Each front jack of a small crane hangs on a beam that a person pulls out sideways by 150 mm. Please design that beam.

It slides in a square sleeve, 66.7 mm inside, and a second beam comes in from the other end, so there is 295 mm from the mouth to the middle. Measure everything from the mouth. Pushed in, the jack leg's face stands 8.25 mm outside. The leg is 63.5 mm wide, stays fixed to the beam's end, and its jack pushes up with as much as 25 kN on the leg's centre line.

In the sleeve's top, 50 mm inside, an 8 mm index pin must lock the beam both in and out. In its bottom, 25 mm inside, an M8 screw must keep the beam from coming out. A switch in the sleeve's side wall, 153 mm inside, must be uncovered only when the beam is right out. Outdoor use, 120 a year.

Pulled out, the jack's centre is 190 mm beyond the mouth, so 25 kN bends the beam with 4.8 kN·m. A 63.5 mm square tube with a 4.76 mm wall, in S355, sees about 280 MPa there, with its rounded corners and the slot below taken off. Yield is 355. The tube leaves 1.6 mm a side in the sleeve for tolerance, weld seam and paint.

It is sawn to 298 mm. Pushed in, it stops 5 mm short of the middle. Pulled out, 140 mm stays inside, and its end has passed the switch by 13 mm.

Two 8.3 mm holes in the top wall, 58 and 208 mm from the leg, take the index pin. A slot 9 mm wide in the bottom wall runs past the M8 screw and ends just beyond the 150 mm travel, so the screw is the final stop and the pin still finds its hole.

CAD program (FreeCAD, mm):

```python
"""Support beam. Its end at the leg is y = 0, it runs toward -y, and z is up.

LEG_Y, LOCK_Y and KEEPER_Y are measured from the sleeve's middle, 295 mm inside the mouth, with the beam pushed in.
"""

import FreeCAD as App
import Part
from FreeCAD import Vector

BEAM = (63.5, 4.76, 9)
SUPPORT_TRAVEL = 150
LEG = BEAM
LEG_Y = 335
SUPPORT_BEAM_LEN = LEG_Y - LEG[0] / 2 - 5
LOCK_Y = 245
KEEPER_Y, KEEPER_SLOT, KEEPER_LEN = 270, 9, SUPPORT_TRAVEL - 0.6  # a screw under the sleeve runs in a slot in the beam and keeps it from coming out
KEEPER_RUN = [KEEPER_Y - LEG_Y + LEG[0] / 2 - y for y in (0, SUPPORT_TRAVEL)]
PLUNGER_PIN = 8


def square_bar(size, r, length):
    bar = Part.makeBox(size, length, size, Vector(-size / 2, -length, -size / 2))
    return bar.makeFillet(r, [e for e in bar.Edges if e.BoundBox.YLength > length / 2])


def box_tube(size, length):
    width, wall, r = size
    return square_bar(width, r, length).cut(square_bar(width - 2 * wall, r - wall, length))


def slot(length, width, centre, height):
    """A slot along y, length between the centres of its ends, extruded up from centre."""
    r, half = width / 2, length / 2
    a, b = Vector(r, -half, 0), Vector(r, half, 0)
    c, d = Vector(-r, half, 0), Vector(-r, -half, 0)
    wire = Part.Wire([
        Part.LineSegment(a, b).toShape(),
        Part.Arc(b, Vector(0, half + r, 0), c).toShape(),
        Part.LineSegment(c, d).toShape(),
        Part.Arc(d, Vector(0, -half - r, 0), a).toShape(),
    ])
    return Part.Face(wire).extrude(Vector(0, 0, height)).translated(centre)


part = box_tube(BEAM, SUPPORT_BEAM_LEN)
for y in (0, SUPPORT_TRAVEL):
    part = part.cut(Part.makeCylinder((PLUNGER_PIN + 0.3) / 2, BEAM[0], Vector(0, LOCK_Y - LEG_Y + LEG[0] / 2 - y, 0)))
part = part.cut(slot(KEEPER_LEN, KEEPER_SLOT, Vector(0, sum(KEEPER_RUN) / 2, -BEAM[0] / 2), BEAM[1]))

result = part.removeSplitter()
Part.show(result)
```
